- First gear of the drive that tilts a crawler's camera. It must keep tooth load off a delicate miniature gearhead.
- Datum: the outer face of a brass motor plate; plus is outward.
- Plate: a 5.02 mm reamed bore, greased, 8.2 mm deep from that face.
- Motor screws: two M1.6 heads on that face, 3 mm across and 1.6 mm high, 4.5 mm either side of the bore's axis.
- Motor shaft: 3 mm, with a flat 1 mm from its axis, standing on that bore's axis from −10 to 0.
- Mating gear: 45 teeth, module 0.5, 20°, on centres of 15.5 mm, teeth from +2.8 to +6.3.
- A cover lies at +6.5.
- Load: 38 N at the teeth when the drive's clutch slips, about 0.15 N m. About 13 rpm, both ways.
- Sealed and greased.
- 200 a year.

To spare the gearhead, the pinion gets a bearing of its own. A 4.99 mm shank, 8 mm long, runs in the plate's bore and takes the 38 N. The motor shaft only turns it: the D-bore is 3.08 mm, loose by 0.08, and grips over the last 6 mm of the shank. Beyond that the bore is drilled out to 3.2 mm, so only a short length needs broaching.

Centres of 15.5 mm give 2 × 15.5 / 0.5 − 45 = 17 teeth. They run from +2.3 to +6.3 and cover the mating gear. The root sees 36 / (3.5 × 0.5 × 0.3) = 69 MPa.

A 5.6 mm collar between teeth and shank takes the end thrust on the plate, from which it stands 0.1 mm. Outward, the cover keeps the pinion in, 0.2 mm from the teeth, so the float is 0.3 mm in all. The collar is smaller than the 7.25 mm root circle, so the hob runs out freely, and it passes the motor's screw heads with 0.2 mm on each side. The teeth run 0.7 mm above those heads, or 0.6 mm with the collar on the plate.

Stainless 303 turns and hobs well, and runs on brass without seizing.

The model, in FreeCAD:

```python
"""Tilt pinion. z = 0 is the teeth's outer end, at +6.3 from the motor plate's face; z runs inward, to the shank's end."""

import math
import FreeCAD as App
import Part
from FreeCAD import Vector

SHAFT_PLAY = 0.08  # of a pinion's D-bore on its gearhead's shaft, which so passes torque and takes no side load
SMALL_SHAFT_D = 3
SMALL_SHAFT_FLAT = 1
BACKLASH = 0.05
SHANK_D = 4.99
SHANK_FLOAT = 0.1
PINION_GRIP = 6
PINION_RELIEF_D = 3.2
FORK_Y = 30
TILT_M = 0.5
TILT_PINION_Z = 17
TILT_FACE = 3
TILT_GEAR_GAP = 0.8
TILT_PLATE_Y = 26.5
TILT_PLATE_T = 1.5
TILT_COLLAR_D = 5.6
TILT_SHANK_L = 8
SMALL_LEAD_IN = 0.3
JIG_POINT = 0.5 / math.tan(math.radians(118 / 2))  # a drill's point in a jig, per unit of diameter


def polar(r, angle):
    return Vector(r * math.cos(math.radians(angle)), r * math.sin(math.radians(angle)), 0)


TILT_GEAR_Y = FORK_Y + TILT_GEAR_GAP
TILT_PINION_Y = TILT_GEAR_Y + TILT_FACE + 0.5
Z = Vector(0, 0, 1)


def half_section(points):
    """Radius and height of a turned piece, ready to revolve about Z."""
    corners = [Vector(r, 0, z) for r, z in points]
    return Part.Face(Part.makePolygon(corners + corners[:1]))


def turned(points):
    return half_section(points).revolve(Vector(0, 0, 0), Z, 360)


def drilled(d, depth):
    return turned([(0, 0), (d / 2, 0), (d / 2, depth), (0, depth + JIG_POINT * d)])


def spur_teeth(module, teeth):
    """Involute teeth of 20 degrees, one of them on +x."""
    pitch, pressure = module * teeth / 2, math.radians(20)
    base, root, tip = pitch * math.cos(pressure), pitch - 1.25 * module, pitch + module
    involute = lambda a: math.tan(a) - a
    half = lambda r: math.degrees((math.pi * module / 2 - BACKLASH) / (2 * pitch) + involute(pressure) - involute(math.acos(min(base / r, 1))))
    radii = (max(base, root), pitch, tip)
    step = 360 / teeth
    edges = []
    for k in range(teeth):
        middle = k * step
        right = [polar(r, middle - half(r)) for r in radii]
        left = [polar(r, middle + half(r)) for r in reversed(radii)]
        root_right = polar(root, middle - half(root))
        root_left = polar(root, middle + half(root))
        root_next = polar(root, middle + step - half(root))
        if base > root:
            edges.append(Part.makeLine(root_right, right[0]))
        edges.append(Part.Arc(*right).toShape())
        edges.append(Part.makeLine(right[-1], left[0]))
        edges.append(Part.Arc(*left).toShape())
        if base > root:
            edges.append(Part.makeLine(left[-1], root_left))
        edges.append(Part.makeLine(root_left, root_next))
    return Part.Face(Part.Wire(edges))


def solid(profile):
    """Closes an outer profile on the axis."""
    return turned([(0, profile[0][1]), *profile, (0, profile[-1][1])])


def pinion_shank(face, collar_d, shoulder, length):
    """From the teeth, over the collar that takes the end float, to the shank's end."""
    r, end = SHANK_D / 2, shoulder + length
    return [(collar_d / 2, face), (collar_d / 2, shoulder), (r, shoulder), (r, end - SMALL_LEAD_IN), (r - SMALL_LEAD_IN, end)]


PINION_BORE, PINION_FLAT = SMALL_SHAFT_D + SHAFT_PLAY, SMALL_SHAFT_FLAT + SHAFT_PLAY / 2  # slides on the motor's D-shaft
TILT_SHANK = pinion_shank(TILT_FACE + 1, TILT_COLLAR_D, TILT_PINION_Y - TILT_PLATE_Y - TILT_PLATE_T - SHANK_FLOAT, TILT_SHANK_L)

shank = TILT_SHANK
length = shank[-1][1]
depth = round(length - PINION_GRIP, 1)  # where the bore is drilled out, from the teeth

gear = spur_teeth(TILT_M, TILT_PINION_Z).extrude(Z * shank[0][1])
gear = gear.fuse(solid(shank)).removeSplitter()

bore = Part.makeCylinder(PINION_BORE / 2, length)
bore = bore.cut(Part.makeBox(PINION_BORE, 2 * PINION_BORE, length + 2, Vector(PINION_FLAT, -PINION_BORE, -1)))
gear = gear.cut(bore)
gear = gear.cut(drilled(PINION_RELIEF_D, depth))

result = gear.removeSplitter()
Part.show(result)
```
